Pressing this piece down with the thumb fills a hand-held dispenser: it turns a pinion that raises the pistons. Distances are in mm from the pinion's axis, with the piece at its lowest.
- Pinion: 18 teeth, module 0.8, 20° pressure angle, lying 3.1 to 6.5 behind the housing's seam.
- Travel: 30.3 upward from here, in mesh throughout.
- Guides: ribs at heights −1.2 to 0 and 22 to 23.2 end 10.9 left of the axis, notched to 11.9 within 4.7 of the seam. A hole at 46.2 to 48.2 runs from 8.2 to 11.9 left, equally wide.
- Above height 48.2 the housing's head begins 8.1 left of the axis.
- A boss blocks the way below −38.
- Leave at least 15 between thumb piece and housing shoulder (height 48.2).
- Load: 25 N down, anywhere on the thumb piece.
- Greased teeth; outside wiped with ethanol. 3,000 a year.

Rack, stem and thumb piece are one PBT-GF30 moulding, stiff enough for small teeth and with no joint to work loose. It parts along the middle of the stem, and the teeth lie along the pull.

The stem is 3.4 × 9 mm. A thumb at the outer edge pushes 11.8 mm from the pitch line, so bending is about 25 × 11.8 / (9 × 3.4² / 6) = 17 MPa.

Sixteen teeth cover the 30.3 mm travel with about a tooth and a half over at each end. They reach 6.5 mm behind the seam, to the pinion's far face. The stem ends 35.5 mm below the axis. That clears the boss at the bottom, and at the top of the travel the end is still 4 mm below the lowest guide.

The knob is 17 mm wide and 4.5 mm thick, dished for the thumb, and stays 18 mm above the shoulder.

The part in CadQuery (millimetres):

```python
"""Filling rack, at its lowest. The pinion's axis is at x = -1.8, z = 53; y = 0 is the housing's seam, and +y lies behind it."""

from math import pi, radians, tan
import cadquery as cq

DRAFT = 0.5
MODULE, TEETH, BACKLASH = 0.8, 18, 0.12
PITCH_R = MODULE * TEETH / 2
PINION_X = -1.8
PINION_Z = 53
GEAR_Y = (3, 6.5)
STEM_X, STEM_Y, STEM_END = (-13.5, -10.1), 4.5, 17.5
KNOB_TOP, KNOB_T, KNOB_LEFT, KNOB_Y = 124, 4.5, -20.8, 8.5


def rack_teeth(side, numbers):
    """The toothed edge, rising, of the rack on that side of the pinion."""
    step, flank = pi * MODULE, tan(radians(20))
    half = (step / 2 - BACKLASH) / 2
    tooth = [(1.25, -1), (-1, -1), (-1, 1), (1.25, 1)]
    return [(PINION_X + side * (PITCH_R + depth * MODULE), PINION_Z + (k + 0.5) * step + way * (half + depth * MODULE * flank))
            for k in numbers for depth, way in tooth]


stem = (
    cq.Workplane("XZ")
    .moveTo(sum(STEM_X) / 2, (STEM_END + KNOB_TOP - 1) / 2)
    .rect(STEM_X[1] - STEM_X[0], KNOB_TOP - 1 - STEM_END)
    .extrude(STEM_Y, taper=DRAFT)
    .mirror("XZ", union=True)
)

gear = rack_teeth(-1, range(-14, 2))
rack = (
    cq.Workplane("XZ")
    .polyline([(STEM_X[0] + 1, gear[0][1]), *gear, (STEM_X[0] + 1, gear[-1][1])])
    .close()
    .extrude(-GEAR_Y[1])
)

# dished for the thumb
knob_right = STEM_X[1] + 0.05
knob_outline = (
    cq.Workplane("XY")
    .moveTo(KNOB_LEFT, KNOB_TOP)
    .lineTo(KNOB_LEFT, KNOB_TOP - KNOB_T)
    .lineTo(knob_right, KNOB_TOP - KNOB_T)
    .lineTo(knob_right, KNOB_TOP + 0.5)
    .sagittaArc((KNOB_LEFT, KNOB_TOP), 0.3)
    .close()
)
knob = (
    cq.Workplane("XZ")
    .placeSketch(cq.Sketch().face(knob_outline.val()).vertices().fillet(1.2))
    .extrude(KNOB_Y, taper=DRAFT)
    .faces("<Y")
    .edges()
    .fillet(0.9)
    .mirror("XZ", union=True)
)

result = stem.union(rack).union(knob)
```
